Where a flat lead of three 1.4 mm cores, 4.2 mm wide, leaves a servo's case, something must guard it from the edge and keep a 10 N tug off the solder joints inside. The case wall is 1.1 mm thick and has an opening 5.4 wide and 3.0 high at a seam, open on one side until the case is screwed shut; measured from the wall's outer face there are 7 mm free outside, in a slot 8 mm wide, and 3 mm inside. The servo is used in dry rooms by children who bend the lead often, and 200,000 are made a year.

The seam can do the clamping, so this is one soft TPE piece with a neck between two flanges. The neck is 3.4 mm high in a 3.0 mm opening, and closing the case squeezes it. It is 1.2 mm long, 0.1 more than the wall. The flanges are 6.6 x 4.2 mm, larger than the opening, so they hold the grommet in place both ways.

The lead runs in a slot 4.0 x 1.2 mm, 0.2 smaller than the lead each way. That squeeze is all that resists a tug, so the 10 N has to be tested.

Outside, a 4.8 mm nose tapers from 6.0 x 3.6 to 5.2 x 2.4 mm. It bends more easily towards its tip, which spreads the lead's bend instead of letting it kink at the wall. Flange and nose together stand out 6.1 mm.

The model, in FreeCAD:

```python
"""Grommet. Its origin is on the case's outer face; the lead runs along y."""

import math

import FreeCAD as App
import Part
from FreeCAD import Vector

WALL = 1.1
FIT = 0.05  # a side, between mouldings that locate each other
FLANGE_W, FLANGE_H, FLANGE_T, FLANGE_R, FLANGE_EDGE_R = 6.6, 4.2, 1.3, 0.5, 0.25
NOSE_W, NOSE_H, NOSE_L, NOSE_TIP_W, NOSE_TIP_H, NOSE_TIP_R = 6.0, 3.6, 4.8, 5.2, 2.4, 0.9
NECK_W, NECK_H, NECK_L, INNER_FLANGE_T = 5.4, 3.4, WALL + 2 * FIT, 0.9
LEAD_SQUEEZE = 0.2
CORE_D = 1.4  # 26 AWG


def rounded_rectangle(width, height, radius, y):
    x, z = width / 2, height / 2
    d = radius * (1 - math.sqrt(0.5))  # from a sharp corner to the middle of its arc
    p = [Vector(a, y, b) for a, b in (
        (radius - x, -z), (x - radius, -z), (x - d, d - z),
        (x, radius - z), (x, z - radius), (x - d, z - d),
        (x - radius, z), (radius - x, z), (d - x, z - d),
        (-x, z - radius), (-x, radius - z), (d - x, d - z),
    )]
    edges = []
    for i in range(0, 12, 3):
        edges.append(Part.LineSegment(p[i], p[i + 1]).toShape())
        edges.append(Part.Arc(p[i + 1], p[i + 2], p[(i + 3) % 12]).toShape())
    return Part.Wire(edges)


def lead_slot(y):
    r = (CORE_D - LEAD_SQUEEZE) / 2
    x = (3 * CORE_D - LEAD_SQUEEZE) / 2 - r
    return Part.Face(Part.Wire([
        Part.LineSegment(Vector(-x, y, -r), Vector(x, y, -r)).toShape(),
        Part.Arc(Vector(x, y, -r), Vector(x + r, y, 0), Vector(x, y, r)).toShape(),
        Part.LineSegment(Vector(x, y, r), Vector(-x, y, r)).toShape(),
        Part.Arc(Vector(-x, y, r), Vector(-x - r, y, 0), Vector(-x, y, -r)).toShape(),
    ]))


# Neck and inner flange, caught in the seam
neck = Part.makeBox(NECK_W, NECK_L, NECK_H, Vector(-NECK_W / 2, -NECK_L, -NECK_H / 2))
inner_flange = Part.Face(
    rounded_rectangle(FLANGE_W, FLANGE_H, FLANGE_R, -NECK_L)
).extrude(Vector(0, -INNER_FLANGE_T, 0))

# Outer flange and tapered nose
outer_flange = Part.Face(
    rounded_rectangle(FLANGE_W, FLANGE_H, FLANGE_R, 0)
).extrude(Vector(0, FLANGE_T, 0))
outer_flange = outer_flange.makeFillet(
    FLANGE_EDGE_R, [e for e in outer_flange.Edges if e.CenterOfMass.y > FLANGE_T - 0.01]
)
nose = Part.makeLoft([
    rounded_rectangle(NOSE_W, NOSE_H, FLANGE_R, FLANGE_T),
    rounded_rectangle(NOSE_TIP_W, NOSE_TIP_H, NOSE_TIP_R, FLANGE_T + NOSE_L),
], True, True)

grommet = neck.multiFuse([inner_flange, outer_flange, nose])
grommet = grommet.cut(
    lead_slot(-FLANGE_T - NOSE_L).extrude(Vector(0, 2 * (FLANGE_T + NOSE_L), 0))
)

result = grommet
Part.show(result)
```
